A shield can must stay at the voltage of a filament's return pin, so, besides the can's brackets, a separate lead bonds the two. Datum: the can's axis, and its lower lip.

- Pin (430 steel): 2.38 mm in diameter, upright at x = 3.34, y = -8.06, passing up inside the can.
- Can: open below, 23 mm outside diameter, 12.2 mm high, steel 0.38 mm thick.
- The lead is fitted from the -y side when pin and can are already in place, and fixed to the outside of the can.
- Current: a few milliamps of stray electrons.
- The can runs at 100 to 200 °C, in vacuum; no solder or insulation that gives off gas.
- Room: within 17 mm of the axis.
- 600 a year.

Milliamps need hardly any section, so fine nickel wire of 0.3 mm will do. It bends easily and welds to both steels.

The tail crosses the side of the pin and runs 1 mm past its centre, which leaves an end to hold while welding. It passes 1.25 mm below the can's lip, then turns up outside the wall.

There it is wound into five turns of 0.7 mm centre-line radius at 0.9 mm pitch. The coil lies against the can, and every turn touches the wall, so the laser weld can go on whichever turn the beam reaches best. The coil's outer side is 13.2 mm from the axis, well within the room. The tail is bent first and the coil wound after it.

The model, in CadQuery:

```python
"""Coiled lead. Bonds the can to the filament return.

The can's axis is the z axis; its lower lip is at z = 31.
"""

from math import cos, pi, radians, sin, sqrt
import cadquery as cq

PIN_D = 2.38
PIN_CIRCLE = 17.45
PIN_STEP = 45
PIN_ANGLE = {n: -90 + (n - 0.5) * PIN_STEP for n in range(1, 9)}
CAN_D = 23
COIL_WIRE, COIL_R, COIL_PITCH, COIL_TURNS, COIL_DROP = 0.3, 0.7, 0.9, 5, 2.1
OVERHANG = 1
COIL_Z = 31.7
WIRE_BEND = 1.5


def pin_at(n, z=0):
    angle = radians(PIN_ANGLE[n])
    return cq.Vector(PIN_CIRCLE / 2 * cos(angle), PIN_CIRCLE / 2 * sin(angle), z)


TAIL_X = pin_at(1).x - (PIN_D + COIL_WIRE) / 2
TAIL_Y = pin_at(1).y + OVERHANG
TAIL_Z = COIL_Z - COIL_DROP
COIL_Y = -sqrt(((CAN_D + COIL_WIRE) / 2 + COIL_R) ** 2 - (TAIL_X + COIL_R) ** 2)

radius = WIRE_BEND * COIL_WIRE
coil = cq.Wire.makeHelix(COIL_PITCH, COIL_TURNS * COIL_PITCH, COIL_R).moved(
    cq.Location((TAIL_X + COIL_R, COIL_Y, COIL_Z), (0, 0, 180))
)
coil_start = cq.Vector(-COIL_R, COIL_PITCH / (2 * pi), 0).normalized()

# The tail lies in one plane, up to the first turn of the coil
tail = (
    cq.Workplane("YZ", origin=(TAIL_X, 0, 0))
    .moveTo(TAIL_Y, TAIL_Z)
    .lineTo(-CAN_D / 2 + radius, TAIL_Z)
    .tangentArcPoint((-CAN_D / 2, TAIL_Z + radius), relative=False)
    .lineTo(-CAN_D / 2, COIL_Z - radius)
    .spline(
        [(COIL_Y, COIL_Z)],
        tangents=[cq.Vector(0, 1, 0), coil_start],
        includeCurrent=True,
    )
    .wire()
    .val()
)
path = cq.Wire.assembleEdges([*tail.Edges(), *coil.Edges()])

result = (
    cq.Workplane("XZ", origin=(TAIL_X, TAIL_Y, TAIL_Z))
    .circle(COIL_WIRE / 2)
    .sweep(path, transition="transformed")
)
```
